- Ends a crawler's cable: it holds the cable's pull, keeps water out and screws into the plug's shell.
- Datum: the shell's rear face. Ahead of it the shell has an M16 × 1 thread from 2 to 12 mm deep, and at its mouth a 16.9 mm recess, 2 mm deep, for an O-ring 14.5 × 1.5.
- Cable: 10 mm, PUR jacket, aramid braid under it, six cores that go on into the shell.
- A bought kink guard, 13 mm outside, pushes into the rear end.
- A hood runs 11.5 mm above the axis until 17 mm behind the datum.
- Stuck crawlers are hauled out by the cable with 1,000 N.
- Sewage, 5 m of water. Crews re-end damaged cables in the workshop with spanners. 300 a year.

Rubber can't hold 1,000 N on a smooth jacket, so the pull and the sealing are separated. The jacket stops on a step 15 mm behind the shell. The braid goes on into a cone 23 mm long that widens from 7.5 to 12.6 mm toward the shell, where it is spread and potted in epoxy. Pulling wedges the resin tighter: 1,000 N on 80 mm² of projected area is 12 MPa.

Behind the step two O-rings of 1.5 mm cord grip the jacket in 12.3 mm grooves, squeezed by 23 %. They seal it and keep it on the axis. An 8 mm deep counterbore takes the kink guard.

The M16 spigot has an undercut at its shoulder for the shell's O-ring. With the cone inside, 75 mm² remain there, which the pull loads to 13 MPa.

The body is 21 mm across, 1 mm clear of the hood, with 19 mm spanner flats. It is turned from 316 and passivated.

The flats lie 22 to 31 mm behind the shell, 5 mm clear of the hood's end and 3 mm clear of the blanking plug's head, which stands 2 mm out of it. Close behind the shell a spanner has no room to swing: its head is some 40 mm wide and needs 20 mm from the axis, where the hood leaves 11.5.

CAD program (CadQuery, mm):

```python
"""Plug tail. Z runs rearward, along the cable; the shell's rear face, the datum, is at Z = 129 (PLUG_END)."""

import cadquery as cq

GROOVE_W = 2.0
GROOVE_D = 1.15
PLUG_END, TAIL_END, TETHER_D, BOOT_D = 129, 185, 10, 13
ANCHOR = [(3.75, PLUG_END + 13), (6.3, PLUG_END - 10)]
JACKET_END = PLUG_END + 15
JACKET_SEALS = (173.5, 169)
TAIL_FLATS = (19, PLUG_END + 22, PLUG_END + 31)  # across, from, to; behind the hood, where a spanner can swing
JACKET_GROOVES = [(r, z + s * GROOVE_W / 2) for z in JACKET_SEALS for r, s in ((5.1, 1), (TETHER_D / 2 + GROOVE_D, 1), (TETHER_D / 2 + GROOVE_D, -1), (5.1, -1))]
TAIL = [*JACKET_GROOVES, (5.1, JACKET_END), (ANCHOR[0][0], JACKET_END), *ANCHOR, (7.3, PLUG_END - 10), (8, PLUG_END - 9.3), (8, PLUG_END - 2), (7.3, PLUG_END - 2), (7.3, PLUG_END), (10.5, PLUG_END), (10.5, 162), (9.7, 163), (9.7, 168), (9.2, 168), (9.2, 170), (9.7, 170), (9.7, 174), (8.8, 175), (8.8, TAIL_END - 1), (7.8, TAIL_END), (BOOT_D / 2, TAIL_END), (BOOT_D / 2, TAIL_END - 8), (5.1, TAIL_END - 8)]


def spanner_flats(across, z0, z1):
    return (
        cq.Workplane("XY", origin=(0, 0, z0))
        .pushPoints([(s * across * 0.75, 0) for s in (1, -1)])
        .rect(across / 2, 2 * across)
        .extrude(z1 - z0)
    )


# The cable's jacket ends on the step ahead of the two O-rings; its aramid braid goes on, and is spread and potted in the cone
result = (
    cq.Workplane("XZ")
    .polyline(TAIL)
    .close()
    .revolve(360, (0, 0, 0), (0, 1, 0))
    .cut(spanner_flats(*TAIL_FLATS))
)
```
